- Closes the mouth of a stator slot after the coil is in, keeps the wires off the air gap, and completes the insulation there (200 V class, up to 130 °C).
- Datum: the motor's axis. The tooth tips' inner faces lie at radius 24, with a 2 mm gap between the tips.
- The slot is already lined with film. Between the linings it is 2.7 mm wide at radius 24 and widens by 7.5° on each side.
- The iron is 61.5 mm long, and the lining stands out 2 mm at each end.
- It is pushed in endwise over 33 packed wires, so it must not buckle or scrape them.
- 120,000 a year.

A flat strip would close the mouth but leave a seam at each edge, where a wire could reach the iron. A U with its legs pointing outward closes the seam. The legs lie inside the lining and lap it by 2.4 mm, so film surrounds the coil completely.

Polyester 0.35 mm thick suits the heat, and the U shape stiffens it for pushing in. The legs lean with the slot's walls. The outer corners have a radius of 0.6 mm and the inner ones 0.25 mm.

The section is the same throughout, so it is formed as a long strip and cut to 65.5 mm, flush with the lining at both ends. Longer legs would give more lap but take room from the copper.

The part in CadQuery (millimetres):

```python
"""Slot wedge."""

import math
import cadquery as cq

SHEET_T, SHEETS = 0.5, 123
STACK_L = SHEET_T * SHEETS
BORE_D = 46
SLOTS = 24
TOOTH = 3
TOOTH_TIP = 1
SLOT_CENTRE = 30.5  # of its round bottom
SLOT_PITCH = 360 / SLOTS
SLOT_R = SLOT_CENTRE * math.sin(math.radians(SLOT_PITCH / 2)) - TOOTH / 2
LINER_T, CUFF = 0.25, 2  # the liner runs up to the tooth tips
WEDGE_T, WEDGE_LAP, WEDGE_R = 0.35, 2.4, 0.6  # a U that laps inside the liner
VARNISH = 0.03


def polar(radius, angle):
    return radius * math.cos(math.radians(angle)), radius * math.sin(math.radians(angle))


def slot_wall(inset, along):
    """A point on the slot's +y wall, that far from its round bottom; the slot lies on +x."""
    u, v = polar(SLOT_R - inset, 90 + SLOT_PITCH / 2)
    du, dv = polar(along, SLOT_PITCH / 2)
    return SLOT_CENTRE + u - du, v - dv


def slot_leg(inset, front):
    """The length of the slot's straight wall, from its round bottom to that distance from the axis."""
    return (slot_wall(inset, 0)[0] - front) / math.cos(math.radians(SLOT_PITCH / 2))


SLOT_FRONT = BORE_D / 2 + TOOTH_TIP
FILM_FRONT, LINED = SLOT_FRONT + VARNISH, 2 * VARNISH + LINER_T  # where liner and wedge begin; how far inside the wall the liner ends


def wedge_block(inset, front, radius):
    """A bar between the slot's walls, from its rounded front to the back of the wedge."""
    u0, v0 = slot_wall(inset, slot_leg(inset, front))
    u1, v1 = slot_wall(inset, slot_leg(inset, FILM_FRONT + WEDGE_LAP))
    return (
        cq.Workplane("XY")
        .polyline([(u0, -v0), (u1, -v1), (u1, v1), (u0, v0)])
        .close()
        .extrude(STACK_L / 2 + CUFF, both=True)
        .edges("|Z and <X")
        .fillet(radius)
    )


# The wedge's U: its outside, less its inside
wedge = wedge_block(LINED, FILM_FRONT, WEDGE_R).cut(
    wedge_block(LINED + WEDGE_T, FILM_FRONT + WEDGE_T, WEDGE_R - WEDGE_T)
)

result = wedge
```
